- Purpose: stop a caged roller bearing from wandering off its eccentric cam, and pass the cam's shoulder on to the next bearing's inner ring.
- Sits on a 45 mm shaft seat, in a 3 mm gap between cam end and inner ring.
- Cage and rollers: 50 × 70 × 16, centred 0.9 mm off the shaft's axis; roller centres on a 60 circle.
- Beside it, the support bearing's outer ring stands still or turns slowly, with a lip of 64.5 bore.
- Turns with the shaft at 1,770 rpm, in grease. The cage rubs on it lightly.
- Two in each reducer, 400 a year.

A sliding cage would wear a soft washer, so this one is 100Cr6, turned, hardened and ground on its faces. Its 3 mm thickness fills the gap and sets where the inner ring sits.

The outside diameter has a narrow window. It must reach well across the roller ends, whose centres swing out to 30.9 mm from the shaft's axis. It must also stay inside the outer ring's lip at 32.25 mm. At 62 mm the washer's radius is 31 mm, which leaves 1.25 mm to the lip.

The bore is 45.1 mm, an easy slide over the ground seat; the clamped faces locate it, not the bore. All edges are chamfered 0.5 mm, so the washer fits either way round and clears the 0.5 mm corner at the cam.

The model, in build123d:

```python
"""Side washer."""

from build123d import *

WIDE_SLIP = 0.1
EDGE = 0.5  # lead-in and edge break
INPUT_BEARING = (45, 75, 16)
SIDE_WASHER_D, SIDE_WASHER_T = 62, 3


def chamfered(corners):
    """For each (diameter, z, chamfer) corner of a closed section, its one or two (radius, z) points."""
    flat = [Vector(c[0] / 2, c[1]) for c in corners]
    beside = lambda k: (flat[k - 1], flat[(k + 1) % len(flat)])
    cut = [[p + (n - p).normalized() * c[2] for n in beside(k)] if len(c) > 2 else [p] for k, (p, c) in enumerate(zip(flat, corners))]
    return [[(p.X, p.Y) for p in points] for points in cut]


def half_section(outside, inside=None):
    """Sketch to revolve about Z."""
    inside = inside or [(0, outside[0][1]), (0, outside[-1][1])]
    with BuildSketch(Plane.XZ) as section:
        Polygon(*[p for points in chamfered(outside + inside[::-1]) for p in points], align=None)
    return section.sketch


def ring_section(bore, d, length, edge):
    return [(d, 0, edge), (d, length, edge)], [(bore, 0, edge), (bore, length, edge)]


SIDE_WASHER = ring_section(INPUT_BEARING[0] + WIDE_SLIP, SIDE_WASHER_D, SIDE_WASHER_T, EDGE)

with BuildPart() as washer:
    revolve(half_section(*SIDE_WASHER), Axis.Z)

result = washer.part
```
